Front of a server network card. It closes the chassis opening around a four-port jack and earths the card. Datum: front edge of the board's underside, on the centre line; y inwards, z up; mm.

- Outside: 71 wide, z −2 to 13.07.
- Jack passing through: 58 wide, z −0.6 to 10.7. Its earthing tabs reach z 12.57 and want 0.2 to 0.4 of press from above.
- Board: 1.57 thick. M2 nuts, 4.2 across, on top at x ±32.4, y 4.9. Screw heads 4.4 x 0.8 stay above z −2.
- Contact springs hook over rear edges at y 11.4 and catch edges at y 4.2. Tabs 4.45 wide, pitch 9.5: seven above, six below.
- Side springs: 5.6 wide, crests out at y 0.6 to 5, 2 mm rivets at y 8, all at z 6.8.
- Thumbs push 110 N at mid-height beside the jack.
- Air holes: 3 x 3 at most.
- 200,000 a year.

The jack leaves a 6.1 mm post each side to take the thumbs. I stamp the plate from 0.8 mm DC01 steel in a progressive die and nickel plate it for earthing.

A flat post with air holes would see about 470 MPa, so each post folds back into an ear whose foot stands on the board behind the nut. The feet share 110 x 5.5 / 4.2 = 144 N.

The lower flange is embossed up 1.2 mm at each screw, with 45° walls. The seat meets the board and the head stays 0.4 mm inside the flange's outer face. The upper flange's inner face at z 12.27 presses the jack's tabs by 0.3 mm.

The jack opening is 58.8 mm wide, 0.4 mm clear each side. Windows 4.9 mm wide take the spring tabs, and a 6 mm window in each ear lets the side crest out. Rivet holes are countersunk so that the heads lie flush. Four air holes of 2 x 1.9 mm fit in each post.

The part in CadQuery (millimetres):

```python
"""Faceplate."""

import cadquery as cq

BOARD_T = 1.57
ROOM_ABOVE = 11.5
ROOM_BELOW = 2
SCREWS = [(-32.4, 4.9), (32.4, 4.9)]
SHEET, BEND_R = 0.8, 0.4
OUTER_R = SHEET + BEND_R
PLATE_W, PLATE_FRONT, PLATE_REAR, PLATE_CORNER_R = 71, -1.4, 11.4, 2
PLATE_BOTTOM, PLATE_TOP = -ROOM_BELOW, BOARD_T + ROOM_ABOVE
UPPER_W = PLATE_W - 2 * OUTER_R
OPENING_W, PUNCH_R = 58.8, 0.4
SILL_Z = -0.85  # the opening's lower edge
LIP_Z = 11.4
VENT_X, VENT_Z, VENT_SIZE, VENT_PITCH, VENTS = 32.1, 5.8, (2, 1.9), 2.85, 4
WINDOW_W, WINDOW_FRONT, WINDOW_REAR = 4.9, 2.2, 4.2
SEAT_W, SEAT_H, SEAT_HOLE_D = 5.4, ROOM_BELOW - SHEET, 2.4
EAR_BOTTOM, EAR_TOP, EAR_REAR = 1.9, PLATE_TOP - OUTER_R, 11
FOOT_RAMP, FOOT_FRONT = 7, 8  # the ear comes down to the board behind the nut
EAR_WINDOW_FRONT, EAR_WINDOW_REAR, EAR_WINDOW_W = 0.6, 5, 6
RIVET_Y, RIVET_Z, RIVET_HOLE_D = 8, 6.8, 2.1
RIVET_HEAD_D = 3.2
FINGER_PITCH = 4.75
TOP_FINGERS, BOTTOM_FINGERS = 13, 11
FROM_EDGE = (True, False)


def windows(fingers):
    """Middles of the flange windows: every second finger of a spring has a tab."""
    return [(n - (fingers - 1) / 2) * FINGER_PITCH for n in range(0, fingers, 2)]


floor, ceiling, bend_end = PLATE_BOTTOM + SHEET, PLATE_TOP - SHEET, PLATE_FRONT + OUTER_R

channel = (
    cq.Workplane("YZ", origin=(0, PLATE_FRONT, PLATE_BOTTOM))
    .rect(PLATE_REAR - PLATE_FRONT, PLATE_TOP - PLATE_BOTTOM, centered=False)
    .extrude(PLATE_W / 2)
    .edges("|X and <Y")
    .fillet(OUTER_R)
)
inside = (
    cq.Workplane("YZ", origin=(0, PLATE_FRONT + SHEET, floor))
    .rect(2 * PLATE_REAR, ceiling - floor, centered=False)
    .extrude(PLATE_W / 2)
    .edges("|X and <Y")
    .fillet(BEND_R)
)
plate = channel.cut(inside)

# screw seat, open to the side
seat_d = SEAT_W + 2 * SEAT_H
seat = (
    cq.Workplane("XY", origin=(PLATE_W / 2, SCREWS[1][1], floor))
    .slot2D(PLATE_W - 2 * SCREWS[1][0] + seat_d, seat_d)
    .extrude(SEAT_H, taper=45)
    .intersect(cq.Workplane("XY").box(PLATE_W, 2 * PLATE_REAR, PLATE_TOP))
)
plate = plate.union(seat).cut(seat.translate((0, 0, -SHEET)))

# room for the ear's bend, and its relief
bend_room = (
    cq.Workplane("XY")
    .box(OUTER_R, 2 * PLATE_REAR, PLATE_TOP, centered=(False, True, False))
    .translate((UPPER_W / 2, 0, EAR_BOTTOM - SHEET))
)
relief = (
    cq.Workplane("XZ", origin=(UPPER_W / 2, 0, EAR_BOTTOM - SHEET / 2))
    .circle(SHEET / 2)
    .extrude(PLATE_REAR, both=True)
)
plate = plate.cut(bend_room).cut(relief)

opening = (
    cq.Workplane("XZ", origin=(0, bend_end, SILL_Z))
    .rect(OPENING_W, PLATE_TOP - PLATE_BOTTOM, centered=FROM_EDGE)
    .extrude(OUTER_R)
    .edges("|Y")
    .fillet(PUNCH_R)
)
lip = (
    cq.Workplane("XZ", origin=(0, bend_end, LIP_Z))
    .rect(OPENING_W - 2 * SHEET, 2 * OUTER_R, centered=FROM_EDGE)
    .extrude(OUTER_R)
    .edges("|Y")
    .fillet(PUNCH_R)
)
vents = (
    cq.Workplane("XZ", origin=(VENT_X, bend_end, VENT_Z))
    .rarray(1, VENT_PITCH, 1, VENTS)
    .rect(*VENT_SIZE)
    .extrude(OUTER_R)
    .edges("|Y")
    .fillet(PUNCH_R)
)
lip_relief = (
    cq.Workplane("XY", origin=((OPENING_W - SHEET) / 2, bend_end, PLATE_TOP))
    .circle(SHEET / 2)
    .extrude(-OUTER_R)
)
plate = plate.cut(opening.cut(lip)).cut(vents).cut(lip_relief)
plate = plate.edges("|Z and >Y").filter(lambda e: e.Center().x > 1).fillet(PLATE_CORNER_R)

# the ear's bend
bend = (
    cq.Workplane("XY", origin=(UPPER_W / 2, bend_end, EAR_BOTTOM))
    .circle(OUTER_R)
    .circle(BEND_R)
    .extrude(EAR_TOP - EAR_BOTTOM)
    .intersect(
        cq.Workplane("XY", origin=(UPPER_W / 2, PLATE_FRONT, EAR_BOTTOM))
        .box(OUTER_R, OUTER_R, EAR_TOP - EAR_BOTTOM, centered=False)
    )
)

ear = (
    cq.Workplane("YZ", origin=(PLATE_W / 2, 0, 0))
    .polyline([
        (bend_end, EAR_BOTTOM),
        (FOOT_RAMP, EAR_BOTTOM),
        (FOOT_FRONT, BOARD_T),
        (EAR_REAR, BOARD_T),
        (EAR_REAR, EAR_TOP),
        (bend_end, EAR_TOP),
    ])
    .close()
    .extrude(-SHEET)
    .edges("|X and >Y")
    .fillet(SHEET)
    .faces(">X")
    .workplane(origin=(0, 0, 0))
    .pushPoints([(RIVET_Y, RIVET_Z)])
    .cskHole(RIVET_HOLE_D, RIVET_HEAD_D, 90, depth=SHEET)
)
ear_window = (
    cq.Workplane("YZ", origin=(PLATE_W / 2, EAR_WINDOW_FRONT, RIVET_Z))
    .rect(EAR_WINDOW_REAR - EAR_WINDOW_FRONT, EAR_WINDOW_W, centered=(False, True))
    .extrude(-SHEET)
    .edges("|X")
    .fillet(PUNCH_R)
)
plate = plate.union(bend).union(ear.cut(ear_window))

screw_hole = cq.Workplane("XY").pushPoints([SCREWS[1]]).circle(SEAT_HOLE_D / 2).extrude(-SHEET)
plate = plate.cut(screw_hole).mirror("YZ", union=True)

for z, fingers in ((PLATE_BOTTOM, BOTTOM_FINGERS), (ceiling, TOP_FINGERS)):
    flange_windows = (
        cq.Workplane("XY", origin=(0, 0, z))
        .pushPoints([(x, WINDOW_FRONT) for x in windows(fingers)])
        .rect(WINDOW_W, WINDOW_REAR - WINDOW_FRONT, centered=FROM_EDGE)
        .extrude(SHEET)
        .edges("|Z")
        .fillet(PUNCH_R)
    )
    plate = plate.cut(flange_windows)

result = plate
```
